Housing under a drone's hopper, for a granule spreader's drives.

- Datum: the disc's axis; z 0 on top of the disc guard.
- Hopper floor: z 58, 80 mm square, centred on y -66. Walls rise at 55 degrees (sides), 40 (+y), 52 (-y). M5 inserts in the sides, heads 1 mm proud: x ±83, y -80 and 20.
- Granules fall through 48 mm at y -66. The gate, a 64 mm disc, slides at z 48, swinging 60 degrees toward +y about x 60, y -66.
- Gate servo: ears at z 31.4, screws at x 55 and 65, y -31 and -81.
- The gate's seat has a 58 mm foot on the gate and a 76 mm flange, underside at z 51.5; hold it when the gate opens.
- Disc motor: 64 mm body, 32 mm pilot, M4 at x, y ±19.
- Guard screws: x ±66, y -93 and 33.
- Two M12 sockets face +y; a 12 mm hose passes each side.
- Carries 2.5 kg at 2 g, nearly all on the disc's axis. At the chute the seat's gasket presses down with 35 N, and the fill, at 0.1 bar over the 54 mm outlet, with 23 N. Dust, spray. 150 a year.

The box has to meet a sloping hopper, two drives, a seat, a guard, sockets and hoses. A mould for all that would need slides and wouldn't pay at 150 a year, so it is printed in PA12 powder, which is tough and needs no supports.

The body is 156 mm square with 3 mm walls, centred on y -33 so that it holds both the motor and the chute. Its rim follows the hopper's slopes 1 mm away, which keeps most dust out. Spray that runs down the hopper gets in there and would gather round the drives, so it drains through a 6 mm hole in the middle of the +y and -y walls, level with the floor's top. The guard would cover a hole in the floor itself. Four 6 mm thick lugs follow the hopper's sides and rest on the inserts' heads; 2.5 kg at 2 g is 49 N, and gasket and fill add 58 N at the chute. The two screws at y -80 take the most, 60 N, or 30 N each.

The chute is a 3 mm walled tube that ends 0.3 mm under the gate. Three ledges stand 0.4 mm below the seat's flange and catch it when the gate swings away. They hold only the side that the gate leaves; on the other side the open gate's edge stays 1 mm under the seat and bears it. The ledges start 34 mm from the chute's axis, which leaves 1.2 mm between the one toward -x and the gate's path. At 33 mm only 0.2 mm would be left, less than the 0.3 mm that a print can be out, and the gate could jam on it. Posts with 2.7 mm holes take 3.5 mm tapping screws for servo and guard. An eye on each side lets a cable tie hold the hose.

The part in CadQuery (millimetres):

```python
"""Spreader box.

The part's z 0 is the top of the disc guard, but the constants give heights from the ground, which lies BOX_Z lower.
"""

import math
import cadquery as cq


def polar(r, angle):
    return r * math.cos(math.radians(angle)), r * math.sin(math.radians(angle))


def four(x, y):
    return [(x, y), (-x, y), (-x, -y), (x, -y)]


def tan(angle):
    return math.tan(math.radians(angle))


CLEAR = {3: 3.4, 4: 4.5, 5: 5.5, 6: 6.6}  # ISO 273 clearance holes
SIDES = (1, -1)
TANK_FLOOR, FLOOR_W, HOPPER_SLOPE, CHUTE_Y = 257, 80, 55, -66
SPOUT_TOP = 732
SPOUT = [(372, 592), (550, 702), (550, SPOUT_TOP)]  # y, z
INSERT_HEAD = 1
GUARD_Z = 170
GUARD_H = 29
BOX_Z, BOX_WALL = GUARD_Z + GUARD_H, 3
BOX, BOX_AT, BOX_H = (156, 156), (0, -33), 116
BOX_LUG_X, BOX_LUGS_Y, BOX_LUG, BOX_LUG_T = 83, (-80, 20), (34, 20), 6
HOSE_EYE_Y, HOSE_EYE_Z, HOSE_EYE, HOSE_EYE_SLOT = 15, 245, (6, 14, 10), (3, 6)  # a tie holds the suction hose to it
GUARD_SCREWS = [(x, y) for x in (-66, 66) for y in (-93, 33)]
CHUTE_D = 48
GATE_X = 60
GATE_Z = 247
GATE_T = 2
SERVO_Z = GATE_Z - 16.6
SERVO_SCREWS = [(x, y) for x in (-34.85, 14.65) for y in (-5, 5)]
DISC_MOTOR_SCREWS = four(19, 19)
BOX_SOCKETS = [(x, BOX_AT[1] + BOX[1] / 2, 226) for x in (36, -36)]
BOX_SOCKET_THREAD = (12, 1)
SPINDLE_HOLE = 32
DRAIN_D = 6  # in the walls, since the guard covers the floor
GATE_SEAT_D = 76
GATE_SEAT_FLANGE = (1.5, 4)
SEAT_LEDGE, SEAT_LEDGE_ANGLES, SEAT_DROP = (6, 12), (170, 230, 290), 0.4  # with the open gate's edge, they keep the seat up


def rods(points, z, d, length):
    return cq.Workplane(origin=(0, 0, z)).pushPoints(points).circle(d / 2).extrude(length)


def rounded(width, height, r):
    return cq.Sketch().rect(width, height).vertices().fillet(r).reset()


def facet(bearing, distance, z, slope, inset):
    """A plane that looks outward along the bearing; slope 0 looks up, 90 is upright, 180 looks down."""
    up, out = polar(1, slope)
    normal = cq.Vector(*polar(out, bearing), up)
    return cq.Plane(origin=cq.Vector(*polar(distance, bearing), z) - normal * inset, normal=normal)


Z = cq.Vector(0, 0, 1)
END_SLOPES = [math.degrees(math.atan2(SPOUT[0][1] - TANK_FLOOR, SPOUT[0][0] - s * CHUTE_Y - FLOOR_W / 2)) for s in SIDES]  # rear, front


def hopper_walls(inset):
    """The two sides, the rear and the front; each plane starts at the floor's edge."""
    walls = ((0, 0, HOPPER_SLOPE), (180, 0, HOPPER_SLOPE), (90, CHUTE_Y, END_SLOPES[0]), (270, -CHUTE_Y, END_SLOPES[1]))
    return [facet(bearing, middle + FLOOR_W / 2, TANK_FLOOR, 180 - slope, inset) for bearing, middle, slope in walls]


BOX_INSERTS = [(cq.Vector(s * BOX_LUG_X, y, TANK_FLOOR + (BOX_LUG_X - FLOOR_W / 2) * tan(HOPPER_SLOPE)), wall.zDir) for s, wall in zip(SIDES, hopper_walls(0)) for y in BOX_LUGS_Y]


def on_gate(points):
    """From the servo's frame, whose long end points along -x, into the spreader's."""
    return [(GATE_X + y, CHUTE_Y - x) for x, y in points]


ledge = GATE_Z + GATE_T + GATE_SEAT_FLANGE[0] - SEAT_DROP - BOX_Z
lugs = [cq.Plane(origin=place + out * INSERT_HEAD - Z * BOX_Z, xDir=Z - out * out.z, normal=out) for place, out in BOX_INSERTS]  # x points up the hopper's wall

hopper = cq.Workplane(origin=(0, 0, TANK_FLOOR - INSERT_HEAD)).box(
    2 * BOX[0], 2 * BOX[1], BOX_H + INSERT_HEAD, centered=(True, True, False)
)
for wall in hopper_walls(-INSERT_HEAD):
    hopper = hopper.cut(cq.Workplane(wall).rect(1000, 1000).extrude(500))

box = cq.Workplane(origin=(*BOX_AT, 0)).placeSketch(rounded(*BOX, 14)).extrude(BOX_H)
for lug in lugs:
    box = box.union(
        cq.Workplane(lug)
        .center((BOX_LUG[1] - BOX_LUG[0]) / 2, 0)
        .placeSketch(rounded(*BOX_LUG, 6))
        .extrude(BOX_LUG_T)
    )
box = box.cut(
    cq.Workplane(origin=(*BOX_AT, BOX_WALL))
    .placeSketch(rounded(BOX[0] - 2 * BOX_WALL, BOX[1] - 2 * BOX_WALL, 14 - BOX_WALL))
    .extrude(BOX_H)
)
box = box.cut(hopper.translate((0, 0, -BOX_Z)))  # the rim follows the hopper

for s in SIDES:
    eye = cq.Workplane(origin=(s * (BOX[0] + HOSE_EYE[0]) / 2, HOSE_EYE_Y, HOSE_EYE_Z - BOX_Z)).box(*HOSE_EYE)
    slot = cq.Workplane(origin=(s * (BOX[0] + HOSE_EYE_SLOT[0]) / 2, HOSE_EYE_Y, HOSE_EYE_Z - BOX_Z)).box(*HOSE_EYE_SLOT, HOSE_EYE[2])
    box = box.union(eye.cut(slot))

box = box.union(rods([(0, CHUTE_Y)], 0, CHUTE_D + 2 * BOX_WALL, GATE_Z - 0.3 - BOX_Z))
box = box.cut(rods([(0, CHUTE_Y)], 0, CHUTE_D, BOX_H))
for angle in SEAT_LEDGE_ANGLES:  # 1.2 mm clear of the gate's path
    box = box.union(
        cq.Workplane()
        .box(*SEAT_LEDGE, ledge, centered=(True, True, False))
        .translate((GATE_SEAT_D / 2 - 1, 0, 0))
        .rotate((0, 0, 0), (0, 0, 1), angle)
        .translate((0, CHUTE_Y, 0))
    )

box = box.union(
    cq.Workplane()
    .pushPoints(on_gate([(SERVO_SCREWS[0][0] - 1, 0), (SERVO_SCREWS[2][0] + 1, 0)]))
    .rect(20, 10)
    .extrude(SERVO_Z - BOX_Z)
)
box = box.cut(rods(on_gate(SERVO_SCREWS), SERVO_Z - BOX_Z, 2.7, -13))
box = box.union(rods(GUARD_SCREWS, 0, 10, 15))
box = box.cut(rods(GUARD_SCREWS, 0, 2.7, 13))
box = box.cut(rods([(0, 0)], 0, SPINDLE_HOLE, BOX_WALL))
box = box.cut(rods(DISC_MOTOR_SCREWS, 0, CLEAR[4], BOX_WALL))
for lug in lugs:
    box = box.cut(cq.Workplane(lug).circle(CLEAR[5] / 2).extrude(BOX_LUG_T))
for x, y, z in BOX_SOCKETS:
    box = box.cut(cq.Workplane("XZ", origin=(x, y, z - BOX_Z)).circle((BOX_SOCKET_THREAD[0] + 0.3) / 2).extrude(BOX_WALL))
for y in (BOX_AT[1] + BOX[1] / 2, BOX_AT[1] - BOX[1] / 2 + BOX_WALL):
    box = box.cut(cq.Workplane("XZ", origin=(0, y, BOX_WALL + DRAIN_D / 2)).circle(DRAIN_D / 2).extrude(BOX_WALL))

result = box
```
